The engine hood of a mower narrows at its waist, and the gap below its top sheet on the right side needs closing. Measure from the middle of the hood's front crease: outward, back along the top sheet, and square down from it. The top sheet's edge runs through (246, 0), (254, 166) and (298, 296). In front, a facet ends on the line from (246, 0) to a point 18 mm further out, 33 mm back and 19 mm down. Behind, a rail slopes from the last corner to 327 mm out and 30 mm down. The piece also stands on a shelf 36 mm down, parallel to the top, with an M6 thread at (299, 77). It bears about 20 N and the engine's shaking, outdoors. 200 a year.

The top edge turns outward at its second corner. Flaps folded from the top sheet on both sides of such an inward corner would overlap in the flat blank, so the gap gets a piece of its own, welded in. It is 2 mm DC01, laser-cut and folded.

Two facets fill the gap, joined by a bend at the inward corner, which saves a weld there. The lower edge lies 19 mm down at the front, where it meets the front facet, and steps to 30 mm before the bend to meet the rail.

A strip 28 mm wide runs on down from the front facet and turns out into a foot on the shelf. One M6 bolt through a 6.6 mm hole holds it. The hood thus gets one of its supports from the same blank, without a separate bracket.

The model, in OpenSCAD:

```openscad
/* Hood cheek right. The origin is the middle of the hood's front crease. Outward is -x, y runs level to the rear and z is plumb:
   the top sheet rises by 3 degrees toward +y. */

$fn = 96;
eps = 0.01;

CLEAR_6 = 6.6;    // clearance hole
SEAM_GAP = 0.02;  // each side of a welded corner
HOOD_Y = -266;
HOOD_Z = 560;
HOOD_SLOPE = 3;
HOOD_T = 2;       // also the inner radius of the bends
HOOD_EDGE = [[246, 0], [254, 166], [298, 296]];
HOOD_FOOT = [-543, 426];
HEM = 30;
CHEEK_HEM = 19;
CHEEK_NOTCH = [42, 28];
NOSE_FOLD = 60;
CHEEK_FOLD = 50;
RAIL_FOLD = 46;
STAY_Y = -187;
STAY_W = 28;
STAY_TIP = 314;
STAY_R = 12;
PANEL_X = 325;
PANEL_T = 2;
SHOULDER_W = 48;
SHOULDER_DROP = 36;
SHOULDER_X = PANEL_X - PANEL_T - SHOULDER_W / 2;

X = [1, 0, 0];
Y = [0, 1, 0];
TOP_Y = [0, cos(HOOD_SLOPE), sin(HOOD_SLOPE)];
TOP_Z = [0, -sin(HOOD_SLOPE), cos(HOOD_SLOPE)];

function unit(v) = v / norm(v);

// A plane is [point, normal].
function top_plane(offset) = [TOP_Z * offset, TOP_Z];
function cut_x(x) = [X * x, X];
function cut_y(y) = [Y * y, Y];

// The point that three planes share.
function meet(a, b, c) =
    let (p = a[1], q = b[1], r = c[1])
    (cross(q, r) * (p * a[0]) + cross(r, p) * (q * b[0]) + cross(p, q) * (r * c[0])) / (p * cross(q, r));

// The plane of a flange that is folded down by angle along a to b, with the face on the left of that line.
function folded_from(face, a, b, angle) =
    [a, face[1] * cos(angle) + cross(unit(b - a), face[1]) * sin(angle)];

// How far a line runs from start until it meets a plane.
function reach(start, along, plane) = ((plane[0] - start) * plane[1]) / (along * plane[1]);

// What a bend or a welded corner takes off each of its two walls, from their normals.
function setback(n, m) = HOOD_T * tan(acos(n * m) / 2);
function seam(n, m) = setback(n, m) + SEAM_GAP;

// The facets of the hood's left half
function on_top(p) = X * p[0] + TOP_Y * p[1];
crease = on_top(HOOD_EDGE[0]);
knee = on_top(HOOD_EDGE[1]);
corner = on_top(HOOD_EDGE[2]);
foot = [crease[0], HOOD_FOOT[0] - HOOD_Y, HOOD_FOOT[1] - HOOD_Z];
nose = [crease, cross(X, unit(crease - foot))];
side = folded_from(nose, foot, crease, NOSE_FOLD);
cheek = folded_from(top_plane(0), crease, knee, CHEEK_FOLD);
middle = folded_from(top_plane(0), knee, corner, RAIL_FOLD);
rail = folded_from(top_plane(0), corner, corner + TOP_Y, RAIL_FOLD);
hem = top_plane(-HEM);
high_hem = top_plane(-CHEEK_HEM);

crease_low = meet(side, cheek, high_hem);
corner_low = meet(middle, rail, cut_x(PANEL_X + HOOD_T));
knee_low = meet(cheek, middle, [corner_low, TOP_Z]);

// The upper shoulder of a side panel runs parallel to the hood's top.
shoulder = [0, STAY_Y - HOOD_Y,
            (STAY_Y - HOOD_Y) * tan(HOOD_SLOPE) - SHOULDER_DROP / cos(HOOD_SLOPE)];
seat = [shoulder + TOP_Z * HOOD_T, TOP_Z];

// Down from the cheek's lower edge to a foot on the shoulder
stay_ys = [for (k = [-1, 1]) seat[0][1] + k * STAY_W / 2];
stay_low = [for (y = stay_ys) meet(cheek, seat, cut_y(y))];
stay_high = [for (y = stay_ys) meet(cheek, high_hem, cut_y(y))];
stay_tip = [for (y = stay_ys) meet(cut_x(STAY_TIP), seat, cut_y(y))];

function tip_arc(centre, from, to) =
    [for (a = [from : -360 / $fn : to]) centre + STAY_R * (X * cos(a) + TOP_Y * sin(a))];

cheek_corners = [
    knee, crease, crease_low,
    stay_high[0], stay_low[0], stay_low[1], stay_high[1],
    meet(cheek, high_hem, cut_y(knee_low[1] - CHEEK_NOTCH[0])),
    meet(cheek, hem, cut_y(knee_low[1] - CHEEK_NOTCH[1])),
    knee_low
];
middle_corners = [knee, knee_low, corner_low, corner];
foot_corners = concat(
    stay_low,
    tip_arc(stay_tip[1] - STAY_R * (X + TOP_Y), 90, 0),
    tip_arc(stay_tip[0] - STAY_R * (X - TOP_Y), 0, -90)
);

// Puts the origin at a point, with x and z along the given directions.
module placed(at, x, z) {
    y = cross(z, x);
    multmatrix([
        [x[0], y[0], z[0], at[0]],
        [x[1], y[1], z[1], at[1]],
        [x[2], y[2], z[2], at[2]],
        [0, 0, 0, 1]
    ]) children();
}

// One flat wall, given on its outward face; each trim [a, b, depth] takes a strip off along a-b.
module wall(corners, outward, trims) {
    x = unit(corners[1] - corners[0]);
    y = cross(outward, x);
    function flat(p) = [(p - corners[0]) * x, (p - corners[0]) * y];

    placed(corners[0], x, outward)
        translate([0, 0, -HOOD_T])
            linear_extrude(HOOD_T)
                difference() {
                    polygon([for (p = corners) flat(p)]);
                    for (trim = trims) {
                        a = flat(trim[0]);
                        run = flat(trim[1]) - a;
                        depth = trim[2];
                        translate(a)
                            rotate(atan2(run[1], run[0]))
                                translate([-6 * depth, -depth])
                                    square([norm(run) + 12 * depth, 2 * depth]);
                    }
                }
}

// The bend along a-b from a wall with normal n to one with normal m, folded toward the outward face.
module bend(a, b, n, m, low, high) {
    along = unit(b - a);
    leaves = cross(n, along);
    angle = acos(n * m);
    steps = ceil($fn * angle / 360);
    function arc(r) = concat(
        [[-eps, -r]],
        [for (i = [0 : steps]) r * [sin(angle * i / steps), -cos(angle * i / steps)]],
        [r * [sin(angle), -cos(angle)] + eps * [cos(angle), sin(angle)]]
    );
    inner = arc(HOOD_T);
    outer = arc(2 * HOOD_T);

    placed(a - leaves * setback(n, m) + n * HOOD_T, leaves, along)
        translate([0, 0, low])
            linear_extrude(high - low)
                polygon(concat(outer, [for (i = [len(inner) - 1 : -1 : 0]) inner[i]]));
}

module knee_bend() {
    n = cheek[1];
    m = middle[1];
    along = unit(knee_low - knee);
    down = cross(unit(knee - crease), n);
    start = knee - cross(n, along) * setback(n, m);
    end = knee + cross(m, along) * setback(n, m);
    bend(knee, knee_low, n, m,
         reach(start, along, [knee + down * seam(n, TOP_Z), down]) + HOOD_T / 2,
         reach(end, along, [knee_low, TOP_Z]));
}

module foot_bend() {
    n = cheek[1];
    along = unit(stay_low[0] - stay_low[1]);
    start = stay_low[1] - cross(n, along) * setback(n, TOP_Z);
    bend(stay_low[1], stay_low[0], n, TOP_Z,
         0, reach(start, along, cut_y(stay_ys[0])) - HOOD_T / 2);
}

// The two facets at the hood's waist with the upper stay; a piece of its own that is welded in
module hood_cheek_left() {
    difference() {
        union() {
            wall(cheek_corners, cheek[1], [
                [knee, crease, seam(cheek[1], TOP_Z)],
                [crease, crease_low, seam(cheek[1], side[1])],
                [knee, knee_low, setback(cheek[1], middle[1])],
                [stay_low[0], stay_low[1], setback(cheek[1], TOP_Z)]
            ]);
            wall(middle_corners, middle[1], [
                [corner, knee, seam(middle[1], TOP_Z)],
                [corner_low, corner, seam(middle[1], rail[1])],
                [knee, knee_low, setback(cheek[1], middle[1])]
            ]);
            wall(foot_corners, TOP_Z, [
                [stay_low[0], stay_low[1], setback(cheek[1], TOP_Z)]
            ]);
            knee_bend();
            foot_bend();
        }
        translate(shoulder + X * SHOULDER_X)
            rotate([HOOD_SLOPE, 0, 0])
                cylinder(d = CLEAR_6, h = 3 * HOOD_T, center = true);
    }
}

mirror([1, 0, 0]) hood_cheek_left();
```
